Two white ABS shells of a robot's body, both with an outside radius of 260 mm and a 3 mm wall, meet at a level seam 0.5 mm wide. Small pieces behind the seam must keep the two flush when somebody leans on it with 100 N. They belong to the upper shell; the lower one has to come away outward without tools at the seam. A plate's rim leaves 7 mm of room behind the wall. Eight go into each robot, 2,400 a year.

A curved strip bonded behind the upper shell, with its lower half standing free behind the lower one, does this without any fastener. ABS bonds well to ABS, and offcuts of the same 3 mm sheet serve: laser-cut, then bent hot over a drum.

The outside radius is 256.8 mm, which leaves 0.2 mm for adhesive above and the same as play below. The tab is 22 mm high, so about 11 mm lies on each side of the seam, and about 40 mm long. If one tab takes the full 100 N at its lower edge, it bends with 1.1 N m at the seam: 18 MPa in a 40 x 3 mm section. The bond covers some 440 mm². Since nothing hooks round the lower shell, that one lifts straight off.

CAD program (build123d, mm):

```python
"""Seam tab."""

from build123d import *

BASE_R = 260
WALL = 3
TAB_ANGLE, TAB_H = 9, 22
GLUE_LINE = 0.2
r0 = BASE_R - 2 * WALL - GLUE_LINE
r1 = BASE_R - WALL - GLUE_LINE
z0 = 0
z1 = TAB_H
half_angle = TAB_ANGLE / 2

with BuildPart() as wall:
    with BuildSketch(Plane.XZ.rotated((0, 0, -90 - half_angle))):
        Polygon((r0, z0), (r1, z0), (r1, z1), (r0, z1), align=None)
    revolve(axis=Axis.Z, revolution_arc=2 * half_angle)

result = wall.part
```
